An upright 1.5 kW traction motor comes to us as a bare stator and rotor. Design the housing.

Heights are from the housing's foot. The stator is 125.09 mm across and 120 mm long, starts at 35 mm, and its windings reach 22 mm past both ends. It has a groove at 180 degrees for an 8 mm pin at 60 mm height. The foot stands in a 150 mm register, 2 mm deep, with four screw holes for M6 on a 138 mm circle at 72, 144, 216 and 288 degrees. The end shield lies at 200 mm, with a 124.94 mm spigot 4 mm long and four M6 screws on 138 mm, at 45 degrees. A ring gear of 150.6 mm bore is slid over the finished motor afterwards.

A terminal block, 64 x 38 mm, is then added at 0 degrees, 68 mm from the axis, centred at 180 mm height. Its two M5 screws sit 25 mm to either side of its centre and 12 mm under it. The windings' tails enter its back, 7 mm above its centre.

Peak torque is 13 Nm; the housing may reach 80 °C. 400 a year.

The housing has to lead heat out, centre the stator and stay under 150.6 mm. Aluminium 6061 does the first well, and thick-walled tube leaves little to turn away. The outside is 149.94 mm, which fits the register and lets the ring gear pass.

The stator is shrunk into a 125 mm bore against a shoulder at 35 mm. Aluminium grows faster than the stator's steel: 0.09 mm / (12e-6 × 125 mm) = 60 K, so the fit lasts to about 80 °C. Near that limit an 8 mm pin takes the torque.

The wall is 12.5 mm, enough for M6 threads 18 mm deep at both ends. Six grooves, 6 mm wide and 5 mm deep, add cooling surface and leave 7.5 mm of wall.

A flat is milled 68 mm from the axis over the top 40 mm. It holds the terminal block's two M5 threads and a 48 x 14 mm window for the tails. The block goes on last, so it doesn't hinder the ring gear.

The model, in FreeCAD:

```python
"""Motor housing."""

import FreeCAD as App
import Part
from FreeCAD import Vector
import math

RUN = 0.06
SPUR_Z = 237.5
SPUR_H = 46
LID_T = 20
GASKET_T = 0.5
LID_Z = SPUR_Z + SPUR_H + GASKET_T
MOTOR_D = 150
STATOR_D = 125
MOTOR_L = 200
MOTOR_PCD = 138
STATOR_PIN_Z = 60
MOTOR_Z = LID_Z + LID_T - 2
STACK_Z, SHIELD_Z = MOTOR_Z + 35, MOTOR_Z + MOTOR_L
TERMINAL_X = 68
TERMINAL_Z = SHIELD_Z - 20
LEAD_WINDOW = (48, 14)
TERMINAL_SCREWS, PHASE_UP = [(-25, -12), (25, -12)], 7
X = Vector(1, 0, 0)
Z = Vector(0, 0, 1)


def bore(d, mouths, way, depth):
    """Holes of diameter d from each mouth, along a direction."""
    return [Part.makeCylinder(d / 2, depth, Vector(*mouth), way) for mouth in mouths]


def turn(*profile):
    """Revolves (radius, height) corners about Z."""
    points = [Vector(u, 0, v) for u, v in profile]
    face = Part.Face(Part.makePolygon(points + points[:1]))
    return face.revolve(Vector(0, 0, 0), Z, 360)


def at(centres, z):
    return [(x, y, z) for x, y in centres]


def ring(pcd, count, start=0):
    angles = [math.radians(start + 360 * k / count) for k in range(count)]
    return [(pcd / 2 * math.cos(a), pcd / 2 * math.sin(a)) for a in angles]


FLANGE_SCREWS = ring(MOTOR_PCD, 5)[1:]  # five even places, of which the one at 0 degrees has no screw


def make_motor_housing():
    r, room, shoulder, z = (MOTOR_D - RUN) / 2, STATOR_D / 2, STACK_Z - MOTOR_Z, TERMINAL_Z - MOTOR_Z
    fins = [p for h in range(90, 146, 11) for p in ((r, h), (r - 5, h), (r - 5, h + 6), (r, h + 6))]
    part = turn((room - 2, 0), (r - 0.5, 0), (r, 0.5), *fins, (r, MOTOR_L - 0.5), (r - 0.5, MOTOR_L), (room + 0.6, MOTOR_L), (room, MOTOR_L - 1), (room, shoulder), (room - 2, shoulder))

    holes = bore(6, at(FLANGE_SCREWS, 0), Z, 18)
    holes += bore(6, at(ring(MOTOR_PCD, 4, 45), MOTOR_L), -Z, 18)
    holes += bore(8, [(-r - 1, 0, STATOR_PIN_Z)], X, 17)
    part = part.cut(holes)

    # the terminal block's face
    part = part.cut(Part.makeBox(10, 2 * r, 2 * (MOTOR_L - z), Vector(TERMINAL_X, -r, 2 * z - MOTOR_L)))

    width, height = LEAD_WINDOW
    window = Part.makeBox(16, width, height, Vector(TERMINAL_X - 16, -width / 2, z + PHASE_UP - height / 2))
    corners = [e for e in window.Edges if e.BoundBox.XLength > 15]
    window = window.makeFillet(5, corners)
    screws = bore(5, [(TERMINAL_X, y, z + up) for y, up in TERMINAL_SCREWS], -X, 16)
    return part.cut([window] + screws)


result = make_motor_housing()
Part.show(result)
```
